A robot's head has two camera eyes. Each needs a mount that holds a camera and its glass in line and sets them into the head's plastic shell.

- Shell: a plain 36.06 mm bore, into which the mount is bonded. The face curves away, so the bore's rim lies about 4 mm behind the mount's front toward the middle of the face, and about 24 mm behind it toward the temple.
- Glass: a dome 28 mm in diameter with a 2 mm straight rim, rising another 4 mm; wall 1.2 mm.
- Camera: a case 22 mm in diameter and 12 mm long, with a nose 14 mm in diameter and 4 mm long in front.
- The nose should end 2 to 3 mm behind the inside of the glass, without adjustment.
- Stray light must not reach the lens from the side.
- The camera's cable leaves straight to the rear.
- 40 a year.

Glass and camera must share an axis, and a turned part gives that for nothing. I use 6061-T6, black anodised against stray light.

The glass goes in from the front and the camera from behind, each bonded against one web. The web is 1.5 mm thick with a 14.5 mm hole for the nose. Its two faces set the spacing: the glass seats 5 mm deep and the camera's shoulder stops at 6.5 mm, so the nose ends 2.3 mm behind the dome, with nothing to adjust.

The bores are 28.1 and 22.1 mm, a 0.05 mm gap all round for adhesive. The outside is 36 mm and 25 mm long. The shell holds about 21 mm of that length toward the middle of the face but only about 1 mm toward the temple, some 12 mm on average, which is bond enough for a mount of 40 g. The length also leaves 6.5 mm of shelter behind the camera for its cable. The front edge has a 1.2 mm chamfer. The dome's crown stands 1 mm proud of the barrel, so it is exposed to scratches.

CAD program (build123d, mm):

```python
"""Eye barrel. The glass is bonded in from the front and the camera from behind, each against the web between them."""

from build123d import *

LEAD = 0.4  # lead-in chamfers


def half_section(*corners):
    """The half section of a round piece, from corners (diameter, z) or (diameter, z, chamfer)."""
    points = []
    for k, (d, z, *c) in enumerate(corners):
        here = Vector(d / 2, 0, z)
        near = [Vector(corners[j % len(corners)][0] / 2, 0, corners[j % len(corners)][1]) for j in (k - 1, k + 1)]
        points += [here + (p - here).normalized() * c[0] for p in near] if c else [here]
    return Face(Wire.make_polygon(points))


CAMERA = (22, 16)
CAMERA_NOSE = (14, 4)
EYE_D_OUT = 36
EYE_LONG = 25
LENS_D = 28
EYE_SEAT_Z, EYE_CAMERA_Z = -5, -2.5  # the glass's seat, and the camera's front just under the glass

case, nose, stop = CAMERA[0] + 0.1, CAMERA_NOSE[0] + 0.5, EYE_CAMERA_Z - CAMERA_NOSE[1]
with BuildPart() as barrel:
    revolve(half_section((LENS_D + 0.1, 0, 0.6), (EYE_D_OUT, 0, 1.2), (EYE_D_OUT, -EYE_LONG, LEAD), (case, -EYE_LONG, LEAD), (case, stop), (nose, stop), (nose, EYE_SEAT_Z), (LENS_D + 0.1, EYE_SEAT_Z)), Axis.Z)

result = barrel.part
```
